A steel M16 × 2 screw sets a mower's cutting height by hand, and this is its nut; 400 a year. It sits in the end of a steel tube, 25 mm outside, bored to 21 mm for a depth of 23 mm. The machine's weight presses the screw toward the tube with up to 2.1 kN. When the front wheels hit a kerb, the pull reverses and reaches 4.2 kN. At one end of its travel, the lowest cut, where the weight presses hardest, a 22 mm collar on the screw stops against the nut's face; the 4 mm of screw next to the collar are relieved and have no thread. The screw turns slowly, a few times a day, in dust and wet, with grease, and must not seize. Nothing may stand out beyond the tube's outside.

Phosphor bronze runs on steel without seizing, even when grease is short, so the nut wears before the screw does. The thread is 26 mm long, 13 turns, of which 11 carry when the collar is at the nut and the screw's relief lies inside it. Under 2.1 kN their flanks, some 550 mm², see only about 4 MPa, which lets a hand turn it for years.

The two load directions get separate paths. Weight presses a 25 mm flange, 4 mm thick, on the tube's end. The kerb's pull would lift the nut out, so its 20.8 mm body leaves 0.1 mm all round in the 21 mm bore for silver braze. Over about 21 mm of length that joint has some 1,400 mm², and 4.2 kN loads it with 3 MPa.

The flange is flush with the tube and gives the collar a flat face to stop on. Chamfers at both ends help the nut into the bore and keep the edge from burring. All of it is turned, drilled and tapped from bar.

The model, in CadQuery:

```python
"""Height nut. Bronze, and packed with grease; the weight presses its flange on the tube, and silver braze holds it when a front wheel strikes something."""

import cadquery as cq

SCREW_D = 16
NUT_D = 25
NUT_THREAD = 26
NUT_FLANGE, NUT_SEAT, BRAZE_GAP = 4, 21, 0.1


def lathe(profile):
    """Revolves a profile of (diameter, z) about z."""
    return cq.Workplane("XZ").polyline([(d / 2, z) for d, z in profile]).close().revolve(360, (0, 0, 0), (0, 1, 0))


NUT_PROFILE = [(NUT_SEAT - 1, -NUT_THREAD), (NUT_SEAT - 2 * BRAZE_GAP, 1 - NUT_THREAD), (NUT_SEAT - 2 * BRAZE_GAP, -NUT_FLANGE), (NUT_D, -NUT_FLANGE), (NUT_D, -1), (NUT_D - 2, 0)]

nut = lathe([*NUT_PROFILE, (SCREW_D, 0), (SCREW_D, -NUT_THREAD)])

result = nut
```
